Liquid spilled on a shaker's deck must run off and not into the drive, which comes up through an 84 mm hole. Provide the barrier round that hole.

Datum: the hole's axis and the deck's top face.
- The deck is 1.2 mm lacquered steel.
- Inside, the drive sweeps a radius of 29.5 mm above the deck. Below it, a rotating weight of radius 37 comes up to 4 mm under the datum.
- Above, a flat plate orbits with its underside at 23.5 mm. It covers the opening and must not be touched.
- It is fitted from above, after the housing is closed, with no access from below.
- It meets water and 70% ethanol, up to 40 °C.
- 2,000 a year are needed.

With no access from below, the barrier has to snap in from above and seal by itself. A compression-moulded EPDM grommet does both and stands water and ethanol; a metal ring would need screws and a gasket.

The wall is 2.5 mm thick and rises 21 mm above the deck, which leaves 2.5 mm under the orbiting plate. It leans in by 2 mm toward the top, where its inner radius is 37.5 mm, still 8 mm clear of the drive.

Under the deck a lip stands out to radius 44, a 2 mm catch behind the hole's edge, with a slope that leads it in. Its inner radius of 39.5 mm clears the rotating weight. Above the deck a flange reaches radius 51.5. A small bead, 0.6 mm proud under this flange, is drawn down onto the lacquer by the lip and makes the seal.

CAD program (build123d, mm):

```python
"""Collar. A tall grommet round the drive; its lip draws a bead tight on the deck against spills."""

from build123d import *

SHEET = 1.2
OPENING_D = 84  # under the collar
COLLAR_D, COLLAR_H, COLLAR_WALL = 103, 21, 2.5

r, w = OPENING_D / 2, COLLAR_WALL
with BuildPart() as collar:
    with BuildSketch(Plane.XZ) as section:
        Polygon((r - w, -SHEET - 2), (r, -SHEET - 2), (r + 2, -SHEET - 1.2), (r + 2, -SHEET), (r, -SHEET), (r, 0), (r + 1, -0.6), (r + 1.4, -0.6),
                (r + 2.4, 0), (COLLAR_D / 2, 0), (COLLAR_D / 2, w), (r, w), (r - 2, COLLAR_H), (r - 2 - w, COLLAR_H), (r - w, w), align=None)
        fillet([v for v in section.vertices() if v.Y == w and v.X >= r], 2)
    revolve(axis=Axis.Z)

result = collar.part
```
